A turret press can turn some of its punches to any angle. Each sits in a sleeve that a worm wheel turns within the turret's disc. Design this sleeve. Heights are from the disc's top face.

- Bearing: a bronze bush with a bore of 76 mm, from -90 to +4 mm. Its collar, 100 mm across, carries the sleeve.
- Worm wheel: bore 76 mm, from 10 to 34 mm, with a key 6 x 6 x 20 mm that stands 2.5 mm out of the sleeve. Torque is 55 N m, 165 N m at peak.
- Housing: a room 107 mm across round the wheel, then a bore of 76.5 mm up to 44 mm.
- Tool guide: 47.97 mm across, guided from -90 to -34 mm. Its 6 mm pin stands out to 26.9 mm from the axis and slides along with it.
- A lifter spring, up to 58.5 mm across, stands at -34 mm. The guide's flange, 62 mm across, comes down to -1 mm.
- Punch and die may differ by 0.3° in all.
- Make 80 a year.

The sleeve is a journal, a wheel hub and a tool guide in one, so all its diameters can be ground true to each other. It is turned from 16MnCr5 and case-hardened, because the bush rubs outside and the tool slides inside.

The journal is 75.97 mm, with 0.03 mm of play. A collar of 92 mm above it rests on the bush and gives the wheel a shoulder. The wheel's seat is 76.03 mm, a light press fit.

Below, a bore of 48 mm guides the tool over 56 mm. Above, it opens to 63 mm, which lets the guide's flange and the spring down inside.

The keyway for the guide's pin is 6.02 mm wide and sized by wire. Its play is 0.02 / 24 rad, or 0.05°.

The wheel's key sits 3.5 mm deep and leaves 3 mm of wall. At peak torque its flank sees 165,000 / 36.3 / (3.5 x 14) = 93 MPa.

The part in FreeCAD (millimetres):

```python
"""Punch index sleeve."""

import math
import FreeCAD as App
import Part
from FreeCAD import Vector

UP = Vector(0, 0, 1)
RIGHT = Vector(1, 0, 0)
FAR = Vector(0, 1, 0)
PRESS, CLOSE = 0.03, 0.03  # interference and the play of ground fits, on the diameter
ROOT_R = 0.5
DISC_T = 90
GUIDE, SLEEVE, KEY = 48, 60, 6  # thick-turret tooling: guides and dies have that standard's diameters
SLEEVE_H = 56
KEYWAY_DEPTH = 3.5
KEY_PLAY = 0.02
INDEX_D = 76
WORM_H = 22
WHEEL_Z = (10, 2 * WORM_H - 10)
WHEEL_KEY = (6, 20, 3.5)


def outline(points, up):
    """A polygon in x and up; a third number rounds that square corner, or chamfers it if it is negative."""
    corners = [RIGHT * q[0] + up * q[1] for q in points]
    sizes = [q[2] if len(q) == 3 else 0 for q in points]
    edges, ends = [], []
    for i, (p, r) in enumerate(zip(corners, sizes)):
        back = (corners[i - 1] - p).normalize()
        ahead = (corners[(i + 1) % len(corners)] - p).normalize()
        start, end = p + back * abs(r), p + ahead * abs(r)
        if r > 0:
            middle = p + (back + ahead) * (r * (1 - math.sqrt(0.5)))
            corner = Part.Arc(start, middle, end).toShape()
        elif r < 0:
            corner = Part.LineSegment(start, end).toShape()
        else:
            corner = None
        ends.append((start, end, corner))
    for i, (start, end, corner) in enumerate(ends):
        if corner:
            edges.append(corner)
        edges.append(Part.LineSegment(end, ends[(i + 1) % len(ends)][0]).toShape())
    return Part.Face(Part.Wire(edges))


def rectangle(u, v, r=0):
    return [(u[0], v[0], r), (u[1], v[0], r), (u[1], v[1], r), (u[0], v[1], r)]


def turned(points):
    """A profile of (diameter, z) revolved about z."""
    profile = outline([(q[0] / 2, *q[1:]) for q in points], UP)
    return profile.revolve(Vector(0, 0, 0), UP, 360)


def relief(d, z, way, r=0.6):
    """The run-out of a ground diameter d at a shoulder z; the diameter lies toward way."""
    floor, end = d - 2 * r - 0.02, z + (2 * r + 0.8) * way
    return [(floor, z, r), (floor, end, r), (d, end)]


def make_wheel_key():
    """A key with round ends, lying along x; its lower edge is rounded."""
    width, length = WHEEL_KEY[:2]
    h, c = width / 2, (length - width) / 2
    profile = Part.Wire([
        Part.LineSegment(Vector(-c, -h, 0), Vector(c, -h, 0)).toShape(),
        Part.Arc(Vector(c, -h, 0), Vector(c + h, 0, 0), Vector(c, h, 0)).toShape(),
        Part.LineSegment(Vector(c, h, 0), Vector(-c, h, 0)).toShape(),
        Part.Arc(Vector(-c, h, 0), Vector(-c - h, 0, 0), Vector(-c, -h, 0)).toShape(),
    ])
    key = Part.Face(profile).extrude(UP * width)
    return key.makeFillet(ROOT_R, [e for e in key.Edges if e.CenterOfMass.z < 0.01])


floor, top = SLEEVE_H - DISC_T, 2 * WORM_H

# A journal for the bush, a thrust collar, and the worm wheel's keyed seat
journal, seat = INDEX_D - CLOSE, INDEX_D + PRESS
body = turned([
    (journal, -DISC_T, -1),
    *reversed(relief(journal, 4, -1)),
    (92, 4),
    (92, WHEEL_Z[0]),
    *relief(seat, WHEEL_Z[0], 1),
    (seat, WHEEL_Z[1]),
    (INDEX_D - 0.5, WHEEL_Z[1] + 1),
    (INDEX_D - 0.5, top, -1),
    (SLEEVE + 3, top, -0.5),
    (SLEEVE + 3, floor, ROOT_R),
    (GUIDE, floor, -0.5),
    (GUIDE, -DISC_T, -0.5),
])
wheel_key = make_wheel_key()
wheel_key_seat = App.Placement(Vector(INDEX_D / 2 - WHEEL_KEY[2], 0, WORM_H), App.Rotation(FAR, 90))
body = body.cut(wheel_key.transformed(wheel_key_seat.toMatrix()))

# For the key of a shaped tool
keyway_reach = GUIDE / 2 + min(KEYWAY_DEPTH, KEY / 2 + 0.5)
half = (KEY + KEY_PLAY) / 2
keyway = outline(rectangle((-KEY / 2, keyway_reach), (-half, half), 0.5), FAR)
keyway = keyway.translated(UP * -DISC_T).extrude(UP * (floor + DISC_T))

result = body.cut(keyway)
Part.show(result)
```
